Three slides of a precision machine are each pushed by a ball screw with 500 N, at most 1,100 N, and 90 identical links from nut to slide are needed a year. From the screw's axis and the nut's flange face, the nut has a body 18 mm in diameter and 23 mm long, four M4 clearance holes on a 27 mm circle, 30° above and below the level, and a grease groove 9 mm in; the slide's face lies 24 mm above, with M4 clearance holes 30 mm apart across and 12 mm along, and on two axes brings grease through a hole 6.5 mm aside, over the groove. The third axis is greased from the end away from the flange, rubber buffers 8 mm in diameter strike both ends 18 mm above the axis, flat inductive switches to be tripped, 10 mm wide and centred 14 mm aside on the grease hole's side, lie with their tops 15 mm below the axis, and 60 mm of width is free.

The push arrives 24 mm below the slide, so the link must resist tipping as well as thrust. I mill and bore it from 6061-T6 bar, 40 × 38 × 24 mm.

At 1,100 N the tipping moment is 1,100 × 24 = 26.4 N m. About the block's edge, the farther pair of slide screws, 18 mm away, takes at most 733 N each, or 84 N/mm² in an M4 thread. All eight M4 threads are 10 mm deep.

One piece serves all axes because it has both grease ways. A hole from the top face leads to the nut's groove, with a recess for an O-ring against the slide. A second one from the end meets it and starts with an M6 thread, for a nipple or a plug. That thread sits 8.5 mm aside, so a nipple clears the buffer.

The underside lies 14 mm below the axis and passes the switches at 1 mm. For bare aluminium that is too far to trip them surely: it cuts an inductive switch's range to about 0.4, so a common one, rated 2 mm on steel, is sure of the block only to 2 × 0.81 × 0.4 = 0.65 mm. So a mild steel strip, 12 × 24 × 2 mm, is glued flush into a step milled along the underside, centred 14 mm aside over the switches; steel is sure to trip them up to 1.6 mm.

The part in build123d (millimetres):

```python
"""Nut housing. The origin lies on the screw's axis, midway along the block: the nut's flange bears at z = -12, and y points to the slide."""

import math
from build123d import *

UP = (0, 0, 1)
FRONT = (0, 1, 0)
RIGHT = (1, 0, 0)
BOTH = (-1, 1)
CUT = Mode.SUBTRACT
PITCH = {2.5: 0.45, 3: 0.5, 4: 0.7, 5: 0.8, 6: 1, 8: 1.25, 10: 1.5}
LEAD_IN = 0.5
NUT_H = 24
NUT_L = 24
NUT_D = 18


def block(x0, x1, y0, y1, z0, z1, mode=Mode.ADD):
    with Locations(((x0 + x1) / 2, (y0 + y1) / 2, (z0 + z1) / 2)):
        Box(abs(x1 - x0), abs(y1 - y0), abs(z1 - z0), mode=mode)


def rod(d, z0, z1, at=(Location(),), mode=Mode.ADD):
    with Locations(*lift(at, (z0 + z1) / 2)):
        Cylinder(d / 2, abs(z1 - z0), mode=mode)


def drill(at, d, depth):
    rod(d, -depth, 0, at, CUT)


def tap(at, d, depth):
    """A blind thread, its core hole two pitches deeper."""
    drill(at, d, depth)
    drill(at, d - PITCH[d], depth + 2 * PITCH[d])


def seat(at, d, depth):
    """A bore that fits, with a lead-in."""
    drill(at, d, depth)
    with Locations(*at):
        Cone(d / 2, d / 2 + LEAD_IN, LEAD_IN, align=(Align.CENTER, Align.CENTER, Align.MAX), mode=CUT)


def polar(radius, angle):
    return radius * math.cos(math.radians(angle)), radius * math.sin(math.radians(angle))


def place(origin, way=UP, across=None):
    return Plane(origin, across or (FRONT if abs(way[0]) == 1 else RIGHT), way).location


def spots(way, points):
    return [place(point, way) for point in points]


def lift(at, height):
    return [spot * Pos(0, 0, height) for spot in at]


def flip(at):
    return [spot * Rot(180, 0, 0) for spot in at]


NUT_HOLES = flip([Pos(*polar(13.5, a), -NUT_L / 2) for a in (30, 150, 210, 330)])
HOUSING_HOLES = spots(FRONT, [(s * 15, NUT_H, t * 6) for s in BOTH for t in BOTH])
NIPPLE, GREASE_WAY = Pos(8.5, 15, NUT_L / 2), place((6.5, NUT_H, -3), FRONT)  # one of the three slides' drives takes its grease at the housing's end, the other two through their slides
GREASE_D = 3.3
GREASE_RECESS = (7.2, 1.2)

with BuildPart() as housing:
    block(-20, 20, -14, NUT_H, -NUT_L / 2, NUT_L / 2)
    block(8, 20, -14, -12, -NUT_L / 2, NUT_L / 2, CUT)  # takes a glued-in steel strip, which trips the limit switches
    seat(flip([Pos(0, 0, -NUT_L / 2)]), NUT_D, NUT_L)
    tap([NIPPLE], 6, 7.5)
    drill([NIPPLE], GREASE_D, NUT_L / 2 - GREASE_WAY.position.Z + 3)
    drill([GREASE_WAY], GREASE_D, NUT_H - 3)  # leads to the nut's groove
    drill([GREASE_WAY], *GREASE_RECESS)  # an O-ring seals it against the slide
    tap(NUT_HOLES + HOUSING_HOLES, 4, 10)

result = housing.part
```
